- Closes the top of a vertical fog pipe and shares the fog among four arms.
- Datum: the pipe's top edge, z = 0, on its axis.
- Pipe: PVC, 90 mm outside, 84 mm bore, which varies by up to 0.6 mm. The hub must come off by hand for cleaning.
- Arms: four at 90°, rising 15°, their axes meeting the pipe's axis at z = 20. Each has a root 32 mm across and a 22 mm bore, and is permanently fixed.
- Condensate from the arms must run back down the pipe.
- Load: 20 N at an arm's tip, 190 mm from its root; 100 Pa of air from below.
- Disinfectant fog inside and out.
- 200 a year.

The hub is PVC like the pipe, so it withstands the fog and the arms can be cemented in. It is turned from rod.

A 30 mm spigot, 83.2 mm across, enters the pipe. An O-ring of 3.5 mm cord in a groove 78 mm across seals it and grips lightly, so the hub lifts off by hand. The cord is squeezed by 0.5 mm, and 0.2 mm remains if the pipe is 0.6 mm too wide. The air lifts with only 100 Pa × 5540 mm² = 0.6 N, but a 20 N upward knock may lift the hub out.

The body is 90 mm across and 65 high, with a 50 mm bore under a 6 mm roof. The 20 mm thick wall is there for the arms: their 32.1 mm sockets, bored on an angle plate, are 6 to 15 mm deep. A 20 N knock stresses the cement by under 1 MPa. The airways slope inward and the bore widens to 72 mm below, so no ledge holds condensate.

CAD program (build123d, mm):

```python
"""Nozzle hub."""

from build123d import *

MAST_D = 90
MAST_WALL = 3
HUB_H = 65
HUB_SPIGOT, HUB_BORE, HUB_ROOF = 30, 50, 6
GROOVE_W = 3.4
HUB_GROOVE_W = 4.8
HUB_GROOVE_DEPTH = 3
HUB_PLAY = 0.8
HUB_SEAL_Z = -16
ARMS = 4
ARM_RISE = 15
ARM_Z = 20
ARM_ROOT_D = 32
ARM_SEAT = 36
ARM_BORE = 22
ARM_WAY_END = 15
GLUE_PLAY = 0.1
LOW = (Align.CENTER, Align.CENTER, Align.MIN)
CUT = Mode.SUBTRACT
CENTRE = [(0, 0)]


def rod(d, z0, z1, at=CENTRE, mode=Mode.ADD, on=Plane.XY):
    with Locations(*[on.location * Location((x, y, z0)) for x, y in at]):
        Cylinder(d / 2, z1 - z0, align=LOW, mode=mode)


def bore(d, z0, z1, at=CENTRE, on=Plane.XY):
    rod(d, z0, z1, at, CUT, on)


def turned(*points):
    """The half section of a round piece, from (diameter, z) corners; a third number chamfers a corner."""
    with BuildSketch(Plane.XZ, mode=Mode.PRIVATE) as half:
        corners = [Vector(p[0] / 2, p[1]) for p in points]
        outline = []
        for k, (corner, point) in enumerate(zip(corners, points)):
            sides = (corners[k - 1], corners[(k + 1) % len(corners)])
            outline += [corner + (side - corner).normalized() * point[2] for side in sides] if point[2:] else [corner]
        Polygon(*outline, align=None)
    return half.sketch


def groove(land, floor, z, wide=GROOVE_W):
    """The corners of an O-ring groove, for a section that passes it going up."""
    return [(land, z - wide / 2), (floor, z - wide / 2), (floor, z + wide / 2), (land, z + wide / 2)]


ARM_WAYS = [Plane(Pos(0, 0, ARM_Z) * Rot(0, 0, 360 / ARMS * k) * Rot(0, 90 - ARM_RISE, 0)) for k in range(ARMS)]

pipe = MAST_D - 2 * MAST_WALL
spigot, mouth, roof = pipe - HUB_PLAY, pipe - 12, HUB_H - HUB_ROOF
with BuildPart() as hub:
    revolve(turned((mouth, -HUB_SPIGOT), (spigot, -HUB_SPIGOT, 1), *groove(spigot, pipe - 2 * HUB_GROOVE_DEPTH, HUB_SEAL_Z, HUB_GROOVE_W), (spigot, 0), (MAST_D, 0, 0.6), (MAST_D, HUB_H, 1.5),
                   (0, HUB_H), (0, roof), (HUB_BORE, roof), (HUB_BORE, 0), (mouth, -12)), Axis.Z)
    for way in ARM_WAYS:
        bore(ARM_ROOT_D + GLUE_PLAY, ARM_SEAT, MAST_D, on=way)
        bore(ARM_BORE, ARM_WAY_END, ARM_SEAT, on=way)

result = hub.part
```
